On each digit of a rehabilitation glove, this part ties a pulling line's end to the cloth. It sits on coated knit, on a digit 22 to 34 mm wide when flat, and goes through the wash. It carries a disc magnet, 5 mm across and 3 mm high, whose top must lie flush with a flat seat. On that seat lies a steel keeper with a round back of 3.5 mm radius about the magnet's axis, 1.5 mm thick. With the digit straight, the line pulls the keeper toward the wrist and 27 to 39° upward. The part must stop the keeper from sliding, yet let it tip off about its lower back edge at 12 to 14 N; the magnet holds it with 8.2 N. A nail must get under the keeper's front. Proof load: 35 N along the line. 150 a year are needed.

The part is a cup for the magnet on a flange that can be sewn, since thread holds on stretchy cloth better than glue. Four 1 mm holes stand on a 6.6 × 5.4 mm grid in a flange 1 mm thick.

The cup is 7 mm across, the same as the keeper's disc, so anything that reaches past the disc in front can be lifted with a nail. Its bore is 5.2 mm, which leaves 0.1 mm of glue round the magnet, a wall of 0.9 mm and a floor of 0.8 mm.

On the wrist side a rim 0.8 mm high and 1 mm thick spans 60°. It starts 3.6 mm from the axis and leans back by 0.1 mm, so the keeper bears low and tips about its lower edge. At 35 N, acting 0.4 mm up, its root sees 35 × 0.4 / (4.3 × 1² / 6) = 20 MPa.

Sintered PA12 suits these thin walls: it is nearly as strong across its layers as along them.

CAD program (CadQuery, mm):

```python
"""Anchor. A sewing flange with a cup for the magnet, and on the wrist side the rim that takes the line's pull from the keeper."""

import cadquery as cq

ANCHOR_T, STITCH_GRID, STITCH_HOLE, LOBE_R = 1, (6.6, 5.4), 1, 1.3
MAGNET_D, MAGNET_H, MAGNET_FLOOR, MAGNET_BOND = 5, 3, 0.8, 0.1
RIM_H, RIM_T, RIM_ARC, RIM_PLAY = 0.8, 1, 60, 0.1
SEAT_Z = MAGNET_FLOOR + MAGNET_BOND + MAGNET_H
KEEPER_R = 3.5

inner, top = KEEPER_R + RIM_PLAY, SEAT_Z + RIM_H

flange = (
    cq.Workplane("XY")
    .rect(*STITCH_GRID)
    .extrude(ANCHOR_T)
    .rarray(*STITCH_GRID, 2, 2)
    .circle(LOBE_R)
    .extrude(ANCHOR_T)
    .rarray(*STITCH_GRID, 2, 2)
    .circle(STITCH_HOLE / 2)
    .cutBlind(ANCHOR_T)
)

cup = cq.Workplane("XY").circle(KEEPER_R).extrude(SEAT_Z)

# the rim leans back, so that the keeper tips about its lower edge
rim = (
    cq.Workplane("XZ")
    .polyline([(0, 0), (inner + RIM_T, 0), (inner + RIM_T, top), (inner + RIM_PLAY, top), (inner, SEAT_Z), (0, SEAT_Z)])
    .close()
    .revolve(RIM_ARC, (0, 0), (0, 1))
    .rotate((0, 0, 0), (0, 0, 1), 180 - RIM_ARC / 2)
)

# the magnet is glued in while it clings to a keeper, which sets it flush
pocket = (
    cq.Workplane("XY", origin=(0, 0, MAGNET_FLOOR))
    .circle(MAGNET_D / 2 + MAGNET_BOND)
    .extrude(MAGNET_H + MAGNET_BOND)
)

result = flange.union(cup).union(rim).cut(pocket)
```
